The cup frame of a vacuum lifter turns without end, at 1.5 rpm, and two vacuum circuits must follow it. This part turns with the frame, round a fixed spindle. Datum: the rotator ring's front face; 0° lies along the frame's crossbar.

- The ring is 150 mm across, stands 4 mm proud of its housing, and has four M12 threads at 60 mm radius, at 65°, 115°, 245° and 295°.
- The spindle, just under 50 mm, ends 45 mm out. O-rings sit at 6, 22 and 38 mm, air grooves at 14 and 30 mm.
- Each groove feeds two opposite cups; the cups lie 600 mm along and 460 mm across.
- M14 x 1.5 hose fittings, sealed by a coating on the thread, so they need no flat seat.
- The frame's 158 mm plate bolts on in front. A 400 kg panel hangs about 245 mm ahead of the ring.
- 0.8 bar vacuum; 60 a year.

The drum is both seal housing and structure: the panel's 400 kg x 0.245 m, about 1 kN m, passes through it. A solid turned ring, 170 mm outside and 50 mm inside, does that easily, so weight at the boom's tip decides the material. In aluminium 6061-T6 it weighs about 3 kg; in steel it would be 9.

- **Centring:** a 3 mm lip fits over the 150 mm ring and stays 1 mm clear of the housing.
- **Length:** 57 mm covers the spindle and leaves 12 mm before the frame's plate.
- **Ports:** two at 14 mm and two at 30 mm, between the O-rings, each pair opposite. At ±38° they point at the cups, so the hoses leave straight. A 7 mm drilling joins each M14 port to the bore. Where the drillings meet the bore, their edges are rounded to 0.5 mm and polished. The O-rings at 22 and 38 mm slide across them as the drum goes onto the spindle, and stand about 0.5 mm into each drilling; a sharp edge can nick them, and the vacuum then leaks.
- **Bolts:** four 13 mm through holes let long screws clamp frame, drum and ring together.

Bore and lip are turned in one clamping, so they run true.

CAD program (CadQuery, mm):

```python
"""Union drum."""

import math
import cadquery as cq

SLEW_L = 85
DRUM_L = 57
DRUM_D = 170
DRUM_BOLT_R = 60
SLEW_RING_D = 150
DRUM_LIP = 3
SPINDLE_D = 50
AIR_ZS = (99, 115)
PORT_ANGLE = 38  # the drum's ports point at the cups
PORT_EDGE_R = 0.5  # where the drillings meet the bore; polished, as O-rings slide across


def sin(a):
    return math.sin(math.radians(a))


def cos(a):
    return math.cos(math.radians(a))


DRUM_PORTS = [(a + half, z - SLEW_L) for a, z in zip((PORT_ANGLE, -PORT_ANGLE), AIR_ZS) for half in (0, 180)]
DRUM_BOLTS = [(DRUM_BOLT_R * cos(a), DRUM_BOLT_R * sin(a)) for a in (65, 115, 245, 295)]

drum = (
    cq.Workplane("XZ")
    .polyline([
        (SPINDLE_D / 2, 1.5),
        (SPINDLE_D / 2 + 1.5, 0),
        (SLEW_RING_D / 2, 0),
        (SLEW_RING_D / 2, -DRUM_LIP + 0.5),
        (SLEW_RING_D / 2 + 0.5, -DRUM_LIP),
        (DRUM_D / 2 - 2, -DRUM_LIP),
        (DRUM_D / 2, -DRUM_LIP + 2),
        (DRUM_D / 2, DRUM_L - 6),
        (DRUM_D / 2 - 6, DRUM_L),
        (SPINDLE_D / 2 + 1, DRUM_L),
        (SPINDLE_D / 2, DRUM_L - 1),
    ])
    .close()
    .revolve(360, (0, 0, 0), (0, 1, 0))
    .faces(">Z")
    .workplane(origin=(0, 0, 0))
    .pushPoints(DRUM_BOLTS)
    .hole(13)
)

for a, z in DRUM_PORTS:
    port = cq.Workplane(
        cq.Plane(
            origin=(DRUM_D / 2 * cos(a), DRUM_D / 2 * sin(a), z),
            xDir=(0, 0, 1),
            normal=(-cos(a), -sin(a), 0),
        )
    )
    drum = drum.cut(port.circle(14 / 2).extrude(14))  # M14 x 1.5
    drum = drum.cut(port.circle(7 / 2).extrude((DRUM_D - SPINDLE_D) / 2 + 2))

# the drillings' edges are the only short ones centred within the bore
result = (
    drum.edges()
    .filter(lambda e: e.Length() < DRUM_L / 2 and math.hypot(e.Center().x, e.Center().y) < SPINDLE_D / 2)
    .fillet(PORT_EDGE_R)
)
```
